A terrain radar of 95 g has to look straight down from under the front cross tube of a spraying drone, and this piece carries it. Taking the tube's middle as the datum, with y to the rear, two hangers offer a level face 17 mm below the axis, with M3 screws at x = ±46 and y = ±13 mm; the radar, 72 × 62 mm, is centred at y = −20 and bolted up from below with M3 screws at x = ±31 and y = −45 and +5 mm. Spray and washing water reach it, and 300 are needed a year.

Both neighbours offer level faces, and the radar weighs only 1 N, so a flat plate does the whole job. I rout it from 3 mm phenolic laminate, which doesn't rust and needs neither a mould nor a bend.

The wide part, 110 mm across, runs from y = −37 to +19 and takes in all four hanger screws, with 6 mm from their centres to the rear edge. A tongue 76 mm wide goes on to y = −51, the radar's front edge, so the sensor has backing over its whole length and 2 mm to spare on each side.

All eight holes are 3.4 mm clearance. The hangers hold their own threads, and nuts on top hold the radar, so no thread is cut in laminate. Corners are rounded to 3 mm, which a small cutter follows inside and out in one pass.

The part in FreeCAD (millimetres):

```python
"""Radar plate. x and y run from the tube's middle; z = 0 is the plate's underside, 20 mm below the tube's axis."""

import FreeCAD as App
import Part
from FreeCAD import Vector

CLEAR = {2.5: 2.9, 3: 3.4, 4: 4.5, 5: 5.5}
PLATE_T = 3
LEG_AT = (140, 133)
HANGER_X = 46
HANGER_SCREW_Y = 13
RADAR_Y = -153
RADAR_SCREWS = [(x, y) for x in (-31, 31) for y in (-25, 25)]
wide = (110, (-37, 19))
tongue = (76, (-51, 0))
screws = [(x, y + RADAR_Y + LEG_AT[1], 3) for x, y in RADAR_SCREWS]

blocks = [
    Part.makeBox(width, y1 - y0, PLATE_T, Vector(-width / 2, y0, 0))
    for width, (y0, y1) in (wide, tongue)
]
plate = blocks[0].fuse(blocks[1]).removeSplitter()
plate = plate.makeFillet(3, [e for e in plate.Edges if e.BoundBox.ZLength > PLATE_T / 2])

holes = [
    Part.makeCylinder(CLEAR[3] / 2, PLATE_T + 2, Vector(x, y, -1))
    for x in (-HANGER_X, HANGER_X)
    for y in (-HANGER_SCREW_Y, HANGER_SCREW_Y)
]
for x, y, d in screws:
    holes.append(Part.makeCylinder(CLEAR[d] / 2, PLATE_T + 2, Vector(x, y, -1)))

result = plate.cut(holes)
Part.show(result)
```
